- Job: guides the piston of an electric actuator in its bore and stops it from turning. Two are used, facing each other.
- Bore: extruded aluminium, 32 mm, possibly 0.3 mm under size, with two opposite keyways 6.3 mm wide that reach out to 36.6 mm diameter.
- Piston: a groove 24 mm wide with a 28 mm floor. On the keyways' line, each side has two radial 3 mm holes, 14 mm apart along the axis; other metal lies 2 mm below the floor.
- Load: 28 N at 17 mm radius from the drive's peak torque, in either direction.
- Motion: 300 mm stroke, up to 900 mm/s, greased once.
- The piston may turn 1° each way at most.
- Quantity: 10,000 a year.

Sliding on aluminium with one greasing suits acetal, and 10,000 a year suits a mould. The part is a half shell 23.8 mm long with a key on its back, pulled from the mould along its pegs.

The shell is 31.5 mm across, so it still runs free in a bore that is 0.3 mm small. The key is 6 mm wide and reaches 36 mm diameter. Its flank bears on about 1.5 x 20 mm, which makes 28 N a pressure of 0.9 MPa. Play of 0.15 mm at 17 mm radius is 0.5° each way.

Two pegs key the shell to the piston. Their cores are 2.8 mm, with six small ribs out to 3.1 mm that crush in the 3 mm holes and take up tolerance. They are 1.9 mm long, so they stop short of the metal below. A pocket in the key's back stores grease, and both ends taper to ride over it.

The part in build123d (millimetres):

```python
"""Rotation stopper. Half shell: slides in the body's bore, its key in a keyway; two pegs with crush ribs key it to the piston."""

from build123d import *

EDGE = 0.3
LEAD_IN = 0.5
DRAFT = 1
CORE_DRAFT = 3
PROFILE_R = 0.4
PISTON_GROOVE_D = 28
STOPPER_L = 23.8
STOPPER_D, STOPPER_FOOT = 31.5, 1.5  # runs free in an extruded bore that is 0.3 under size
KEY_W, KEY_D = 6, 36  # each flank bears on 1.5 x 20, in grease
GREASE_POCKET, GREASE_DEPTH = (19, 2.4), 1.8
TAPER_L, TAPER_DROP = 1.5, 0.7  # lead-in at both ends of shell and key
PEG_D, PEG_L, PEG_PITCH = 3, 1.9, 14
PEG_CORE_D, PEG_RIBS, PEG_RIB_W, PEG_GRIP = 2.8, 6, 0.9, 0.1
CUT = Mode.SUBTRACT


def corners_on(sketch, d):
    """The corners of a sketch that lie on the circle d."""
    return [v for v in sketch.vertices() if abs(2 * Vector(v).length - d) < 1e-3]


def edges_at(shape, z):
    return shape.edges().filter_by(Plane.XY).filter_by_position(Axis.Z, z - 1e-3, z + 1e-3)


def half_section(*points):
    """A sketch to revolve about z, from (diameter, z) corners."""
    with BuildSketch(Plane.XZ) as section:
        Polygon(*[(d / 2, z) for d, z in points], align=None)
    return section.sketch


def drafted(outline, z0, z1, angle, blend=0.0):
    """The outline drawn from z0 to z1, narrowing by the draft angle, its far edge rounded."""
    with BuildPart() as prism:
        with BuildSketch(Plane.XY.offset(z0)):
            add(outline)
        extrude(amount=z1 - z0)
        walls = prism.faces().filter_by(Axis.Z, reverse=True)
        draft(walls, Plane.XY.offset(z0), angle if z1 > z0 else -angle)
        if blend:
            fillet(edges_at(prism, z1), blend)
    return prism.part


def keyed_round(d, key_w, key_d, tip_r):
    """A circle d with a key above and below."""
    with BuildSketch() as outline:
        Circle(key_d / 2)
        Rectangle(key_w, 2 * key_d, mode=Mode.INTERSECT)
        fillet(outline.vertices(), tip_r)
        Circle(d / 2)
        fillet([v for v in corners_on(outline, d) if abs(v.X) < key_w], PROFILE_R)
    return outline.sketch


def stopper_wedge():
    """The room between the stopper's two drafted ends."""
    with BuildPart() as wedge:
        with BuildSketch(Plane.ZY):
            with Locations((0, STOPPER_FOOT)):
                Trapezoid(STOPPER_L, KEY_D / 2, 90 - DRAFT, align=(Align.CENTER, Align.MIN))
        extrude(amount=STOPPER_D, both=True)
    return wedge.part


def tapered_ends(d):
    """Half section of a barrel as long as the stopper, whose tapered ends cut the diameter d."""
    end, full = STOPPER_L / 2, STOPPER_L / 2 - 2 * TAPER_L
    small, large = d - 2 * TAPER_DROP, d + 2 * TAPER_DROP
    return half_section((0, -end), (small, -end), (large, -full), (large, full), (small, end), (0, end))


with BuildSketch() as ribs:
    with PolarLocations(PEG_D / 2, PEG_RIBS):
        Rectangle(PEG_D, PEG_RIB_W)
    Circle((PEG_D + PEG_GRIP) / 2, mode=Mode.INTERSECT)
with BuildSketch() as pocket:
    SlotOverall(*GREASE_POCKET)
with BuildPart() as lead_ins:
    with BuildSketch(Plane.XZ) as noses:
        Rectangle(KEY_W + 2 * TAPER_L, STOPPER_L)
        chamfer(noses.vertices(), 2 * TAPER_L)
    extrude(amount=-KEY_D)
    revolve(tapered_ends(KEY_D), Axis.Z, mode=Mode.INTERSECT)
    revolve(tapered_ends(STOPPER_D), Axis.Z)
with BuildPart() as stopper:
    with BuildSketch():
        add(keyed_round(STOPPER_D, KEY_W, KEY_D, EDGE))
        Circle(PISTON_GROOVE_D / 2, mode=CUT)
    extrude(amount=STOPPER_L, both=True)
    add(lead_ins.part, mode=Mode.INTERSECT)
    add(stopper_wedge(), mode=Mode.INTERSECT)
    with Locations(Plane.ZX):
        add(drafted(pocket.sketch, KEY_D / 2, KEY_D / 2 - GREASE_DEPTH, CORE_DRAFT, LEAD_IN), mode=CUT)
    peg_tip = PISTON_GROOVE_D / 2 - PEG_L
    with BuildSketch(Plane.XZ.offset(-peg_tip)):
        with GridLocations(0, PEG_PITCH, 1, 2):
            Circle(PEG_CORE_D / 2)
    extrude(amount=-PEG_L - 1)
    chamfer(stopper.edges().filter_by(Plane.XZ).filter_by_position(Axis.Y, peg_tip - 0.01, peg_tip + 0.01), EDGE)
    with BuildSketch(Plane.XZ.offset(-peg_tip - EDGE)):
        with GridLocations(0, PEG_PITCH, 1, 2):
            add(ribs.sketch)
    extrude(amount=-PEG_L)

result = stopper.part
```
